The robot's cover is a folded 2 mm aluminium shell that is screwed down from below. It needs a ledge along the inside of each long wall to take the screws and press on a foam gasket.

Datum is the line of four M5 screws, at 125 and 375 mm each side of mid-length. The wall's inner face is 11 mm outboard of that line. Similar ledges across the ends begin 418.1 mm from the middle, and ours must meet them. Equipment on the floor stands as near as 21.5 mm to the wall, and the shell is lowered past it. The gasket is squeezed from 3 to 2 mm. If someone lifts the 75 kg machine by its shell, each of eight screws takes 92 N. Outdoor use; 200 a year.

The ledge is welded to the aluminium shell before painting, so it is the same 5052 alloy, laser-cut flat from 3 mm sheet. At 3 mm it is thicker than the wall, to press the foam evenly over the 250 mm between screws.

It is 20 mm wide, measured from the wall. That passes the nearest equipment with 1.5 mm to spare and leaves almost 6 mm of metal between each screw hole and the free edge. The length is 836.2 mm, which meets both end ledges and gives the gasket an unbroken seat.

The four holes are 6.4 mm, for self-clinching M5 nuts, because nobody can reach a loose nut inside the closed shell. The hole pattern is symmetrical about mid-length, so one piece turned end for end serves both walls.

CAD program (build123d, mm):

```python
"""Side sill. Welded inside the shell's wall; it carries the nuts of the shell's screws. The origin is on the screws' line, at half the thickness; mid-length is at x = -225, and the wall is on the +y side."""

import math
from build123d import *

FRONT, REAR, HALF_WIDTH = 230, -680, 230
CREASE = 300
LEAN = 12  # the end faces lean in below the crease
SKIN = 2
SILL_W, SILL_T, SILL_SCREW_X, SILL_SCREW_Y = 20, 3, (150, -100, -350, -600), 217  # the ledge on which the shell stands
CLINCH = {4: (5.4, 7.9, 2, 0.9), 5: (6.4, 8.7, 2, 0.9), 8: (10.5, 12.7, 5.5, 2.2)}  # self-clinching nuts: shank and hole, body, its height, the shank's length
GASKET_GAP = 2
TUBE = 25
FRAME_Z = 200
FLOOR_T = 3
FLOOR = FRAME_Z + TUBE + FLOOR_T


def cos(degrees):
    return math.cos(math.radians(degrees))


def tan(degrees):
    return math.tan(math.radians(degrees))


SILL_Z, SILL_WALL = FLOOR + GASKET_GAP, HALF_WIDTH - SKIN
SILL_IN = round((CREASE - SILL_Z) * tan(LEAN) + SKIN / cos(LEAN), 1) + SILL_W  # from the shell's ends to the sills' inner edges

with BuildPart() as sill:
    with BuildSketch():
        with Locations((REAR + SILL_IN, SILL_WALL - SILL_SCREW_Y)):
            Rectangle(FRONT - REAR - 2 * SILL_IN, SILL_W, align=(Align.MIN, Align.MAX))
        with Locations(*[(x, 0) for x in SILL_SCREW_X]):
            Circle(CLINCH[5][0] / 2, mode=Mode.SUBTRACT)
    extrude(amount=SILL_T / 2, both=True)

result = sill.part
```
